- Closes the service opening in the side of a parts feeder. A fitter takes it off to reach valves, cylinders and a circuit board.
- Datum: the middle of the opening, which is 560 mm long and 68 high with 10 mm corners, in a flat steel wall.
- Six M4 nuts are fixed flush in the wall at 0 and ±270 mm along, 41 mm above and below the middle.
- Room on the wall: a bracket begins 52 mm above the middle, and the base plate's edge stands out 56 mm below it.
- It keeps out dust and fingers and carries no load beyond a knock. No seal is asked for.
- 200 a year, in the colour of the wall.

Nothing here needs a third dimension, so the cover is a flat blank: 2 mm DC01 sheet, laser-cut and painted, with no bends to set up.

It laps the opening by 14 mm all round, which makes it 588 × 96 mm. The nuts then lie in the middle of the long laps, 7 mm from the edge. Its upper edge is 48 mm from the middle, 4 mm below the bracket, so it comes off without touching anything else.

Six plain 4.5 mm holes suit the M4 nuts. The short ends have no screws of their own; the last pair is 24 mm from each end, and 2 mm steel stays flat over that length. The blank weighs 588 × 96 × 2 mm × 7.85 g/cm³ = 0.9 kg, easily held in one hand while the first screw goes in. The corners are rounded to 8 mm.

The part in FreeCAD (millimetres):

```python
"""Service cover."""

import FreeCAD as App
import Part
from FreeCAD import Vector

CLEAR = {2.5: 2.9, 3: 3.4, 4: 4.5, 5: 5.5, 6: 6.6, 8: 9, 10: 11}
SHEET = 2
SERVICE_WINDOW = (560, 68)
SERVICE_RIM = 14
SERVICE_HOLES = [Vector(x, s * (SERVICE_WINDOW[1] + SERVICE_RIM) / 2, 0) for x in (-270, 0, 270) for s in (-1, 1)]


def slab(size, radius, height):
    length, width = size
    box = Part.makeBox(length, width, height, Vector(-length / 2, -width / 2, 0))
    corners = [e for e in box.Edges if e.BoundBox.ZLength > height / 2]
    return box.makeFillet(radius, corners)


part = slab([v + 2 * SERVICE_RIM for v in SERVICE_WINDOW], 8, SHEET)
part = part.cut([Part.makeCylinder(CLEAR[4] / 2, SHEET, p) for p in SERVICE_HOLES])

result = part
Part.show(result)
```
